An electric actuator raises and lowers a pallet stop in an AGV, and this bracket ties its lower eye to the vehicle's side plate. The eye's axis runs lengthwise 64 mm inside the plate; its lug is 16 mm wide with a 9 mm hole for an M8 screw, and the plate has M6 threads level with the eye, 40 and 65 mm lengthwise from the lug's middle. The actuator pushes and pulls vertically with 300 N, its gearbox overhangs everything from 17 mm above the eye, and 160 brackets are wanted a year for a bay that sees some coolant.

The load is small, so the thread and the room set the sizes. S235 plate 8 mm thick gives the M8 screw a full diameter of thread, and the screw needs no nut in a cramped bay.

The bracket is an L, laser-cut and folded once with an inner radius of 12 mm. Its foot lies on the side plate under two M6 screws. Its leg stands against the lug's flank, 8 mm from the lug's middle, with the tapped hole 64 mm from the plate.

Both arms are 32 mm wide. That is 16 mm above the eye, which leaves 1 mm under the gearbox. The width also lies in the direction of the force: where the leg leaves the bend, 300 N x 44 mm over 1,365 mm³ is only 10 MPa. The twist where the bend meets the foot weighs more: 300 N x 60 mm over 0.282 x 32 x 8² = 578 mm³ is 31 MPa of shear, still far below the 135 MPa at which S235 yields in shear.

The holes are drilled and tapped in a jig after folding, so that the bend's scatter doesn't move the eye. Powder coating keeps rust away.

The model, in build123d:

```python
"""Actuator bracket."""

import math
from functools import cache
from build123d import *

HALF_W = 850  # half the body's width
SKIN = 2
SKIN_R = 2
SIDE_PLATE_T, SHIM_T = 6, 2  # the side panels stand on shims, whose thickness takes up the scatter of the weldments
FRAME_W = HALF_W - SKIN - SHIM_T
INNER_W = FRAME_W - SIDE_PLATE_T  # inside of the side plates
STOP_Y = 776
ACTUATOR_Z = 316
ACTUATOR_T = 8
ACTUATOR_SCREWS = [(40, ACTUATOR_Z), (65, ACTUATOR_Z)]
CLEAR = {3: 3.4, 4: 4.5, 5: 5.5, 6: 6.6, 8: 9, 10: 11, 12: 13.5, 16: 17}


def outline(points, plane=Plane.XY):
    """A closed sketch through corners (x, y), or (x, y, radius) where one is rounded."""
    with BuildSketch(plane, mode=Mode.PRIVATE) as sketch:
        with BuildLine():
            Polyline([p[:2] for p in points], close=True)
        make_face()
        for p in points:
            if len(p) > 2:
                fillet(sketch.vertices().sort_by_distance((*p[:2], 0))[0], p[2])
    return sketch.sketch


def holes(d, points):
    """Holes in the sketch that is being drawn. A tapped hole is drawn at its thread's size."""
    with Locations(*points):
        Circle(d / 2, mode=Mode.SUBTRACT)


def rod(d, z0, z1, points=((0, 0),), mode=Mode.ADD):
    with Locations(*[(x, y, (z0 + z1) / 2) for x, y in points]):
        Cylinder(d / 2, abs(z1 - z0), mode=mode)


def bore(d, z0, z1, points=((0, 0),)):
    rod(d, z0, z1, points, Mode.SUBTRACT)


def fold(sheet, a, b, angle, t=SKIN, r=SKIN_R):
    """A bend along the edge a-b of the sheet that lies on that plane, with the metal on the edge's right; a positive angle folds up.
    Gives the plane of the leg: x along the edge from a, y away from the bend."""
    start, end = sheet.from_local_coords(a), sheet.from_local_coords(b)
    edge = Plane(start, x_dir=end - start, z_dir=sheet.z_dir)
    length = (end - start).length
    axis = Axis(start + edge.z_dir * (t + r if angle > 0 else -r), edge.x_dir * math.copysign(1, angle))
    revolve(outline([(0, 0), (length, 0), (length, t), (0, t)], Plane(start, x_dir=edge.x_dir, z_dir=-edge.y_dir)), axis, abs(angle))
    swing = Axis((0, 0, 0), axis.direction)
    return Plane(axis.position + (start - axis.position).rotate(swing, abs(angle)), x_dir=edge.x_dir, z_dir=edge.z_dir.rotate(swing, abs(angle)))


def flange(sheet, a, b, angle, length, t=SKIN, r=SKIN_R):
    """A bend and a plain leg of that flat length."""
    leg, width = fold(sheet, a, b, angle, t, r), math.dist(a, b)
    extrude(outline([(0, 0), (width, 0), (width, length), (0, length)], leg), t, dir=leg.z_dir)
    return leg


@cache
def make_actuator_bracket():
    """. Lies on the side plate, with its leg beside the actuator's lug."""
    t, r, left = ACTUATOR_T, 12, 8
    to_eye = INNER_W - STOP_Y - t - r
    with BuildPart() as bracket:
        with BuildSketch():
            add(outline([(left + t + r, -16), (82, -16, 6), (82, 16, 6), (left + t + r, 16)]))
            holes(CLEAR[6], [(x, 0) for x, _ in ACTUATOR_SCREWS])
        extrude(amount=t)
        leg = flange(Plane.XY, (left + t + r, -16), (left + t + r, 16), 90, to_eye + 14, t, r)
        with Locations(leg):
            bore(8, 0, t, [(16, to_eye)])
    return bracket.part


result = make_actuator_bracket()
```
